A toy camera's lens sits in a small barrel that the user tilts by finger. The barrel is split along its axis, and this is one half. The datum is the point where the tilt axis crosses the lens's axis.

- Lens module: a 7 × 7 mm holder from 0 to 4 mm forward, a 6 mm lens to 8.7, and a 4.3 mm nose beyond it. A flat lead leaves at the back.
- Case: cheeks 7 mm to each side, with 3.2 mm bores that end 9.4 mm out. Each bore starts with a seat, 4.6 mm across and 1.1 deep, for a 3 × 1 mm O-ring.
- The case's arch over the barrel has a radius of 6.6 mm.
- The halves are glued round the lens by hand.
- 200,000 a year; tooling money is short.

With little money for tools, both halves come from one shape: each has a peg on one side and a hole on the other, so two of them close on each other. The peg is 1.1 mm across and the hole 1.2.

The barrel is moulded in ABS, 12.6 mm across, which leaves 0.3 mm under the arch. Its wall is 0.9 mm and the front face 1.2, with a 4.5 mm opening for the lens's nose. The back is open for the flat lead.

Inside, a cradle fits the square holder and two bosses flank the round lens, so the module stays square and centred while the glue sets.

Each half carries half of both trunnions, 3 mm across and reaching 9.3 mm out. A 4.2 mm shoulder ends 0.1 mm short of the cheek and keeps the O-ring in its seat. Parting on the axis lets all this leave the mould without slides.

The part in build123d (millimetres):

```python
"""Barrel half. Two alike close round the lens: the peg of each goes into the hole of the other. It looks along +y from its trunnions."""

import math
from build123d import *

WALL = 0.9
DRAFT = 1
FIT = 0.1
BARREL_R = 6.3
BARREL_FRONT = 10
BARREL_BACK = 3.5
BARREL_EDGE = 1.2
LENS_HOLE_D = 4.5
TRUNNION_D = 3
TRUNNION_X = 9.3
CHEEK_X = 7
BARREL_FACE_T = 1.2
TRUNNION_SHOULDER_D = 4.2
BARREL_CONE = 3  # the face's draft
HOLDER_W = 7
OPTIC_D = 6
CRADLE_Y = (1, 2.2)
BARREL_BOSS_Y = (4.4, 7.6)
BARREL_PEG_D = 1.1


def tan(degrees):
    return math.tan(math.radians(degrees))


def post(x, y, z0, z1, d, draft=DRAFT):
    """A round post or hole of diameter d at z0, which widens toward z1 by its draft."""
    plane = Plane((x, y, z0), z_dir=(0, 0, z1 - z0))
    high = abs(z1 - z0)
    return Solid.make_cone(d / 2, d / 2 + high * tan(draft), high, plane) if draft else Solid.make_cylinder(d / 2, high, plane)


def block(xs, ys, zs):
    return Solid.make_box(*(abs(b - a) for a, b in (xs, ys, zs)), Plane((min(xs), min(ys), min(zs))))


def rib(xs, ys, z0, z1, draft=DRAFT / 2):
    """A rectangle at z0 that widens toward z1 by its draft."""
    grow = 2 * abs(z1 - z0) * tan(draft)
    ends = [Wire.make_rect(abs(xs[1] - xs[0]) + g, abs(ys[1] - ys[0]) + g, Plane((sum(xs) / 2, sum(ys) / 2, z))) for z, g in ((z0, 0), (z1, grow))]
    return Solid.make_loft(ends, ruled=True)


def trunnion(d, reach):
    return Solid.make_cylinder(d / 2, 2 * reach, Plane((-reach, 0, 0), z_dir=(1, 0, 0)))


inner, hole_r, peg_x, peg_y = BARREL_R - WALL, LENS_HOLE_D / 2, (OPTIC_D / 2 + BARREL_R) / 2, sum(BARREL_BOSS_Y) / 2
rim_y = BARREL_FRONT - (BARREL_R - hole_r) * tan(BARREL_CONE)
with BuildPart() as half:
    with BuildSketch() as profile:
        Polygon((inner, -BARREL_BACK), (BARREL_R, -BARREL_BACK), (BARREL_R, rim_y), (hole_r, BARREL_FRONT), (hole_r, BARREL_FRONT - BARREL_FACE_T), (inner, rim_y - BARREL_FACE_T), align=None)
        fillet(profile.vertices().group_by(Axis.X)[-1].sort_by(Axis.Y)[-1], BARREL_EDGE)
    revolve(axis=Axis((0, 0, 0), (0, -1, 0)), revolution_arc=180)
    # Cradle for the holder, bosses beside the lens, trunnions, peg and hole
    bore = Solid.make_cylinder(inner + 0.2, BARREL_FRONT, Plane((0, 0, 0), z_dir=(0, 1, 0)))
    for ys, seat, seat_z in ((CRADLE_Y, HOLDER_W / 2 + FIT, (HOLDER_W + FIT) / 2), (BARREL_BOSS_Y, OPTIC_D / 2 + FIT, BARREL_R)):
        add((rib((-BARREL_R, BARREL_R), ys, 0, BARREL_R, DRAFT) & bore) - rib((-seat, seat), (0, BARREL_FRONT), 0, seat_z, -DRAFT))
    stubs = trunnion(TRUNNION_D, TRUNNION_X) + trunnion(TRUNNION_SHOULDER_D, CHEEK_X - FIT) - trunnion(TRUNNION_SHOULDER_D + 1, inner + 0.2)
    add(stubs & block((-20, 20), (-20, 20), (0, 20)))
    add(post(peg_x, peg_y, 0, -1, BARREL_PEG_D, 0))
    add(post(-peg_x, peg_y, 0, 1.1, BARREL_PEG_D + FIT, 0), mode=Mode.SUBTRACT)

result = half.part
```
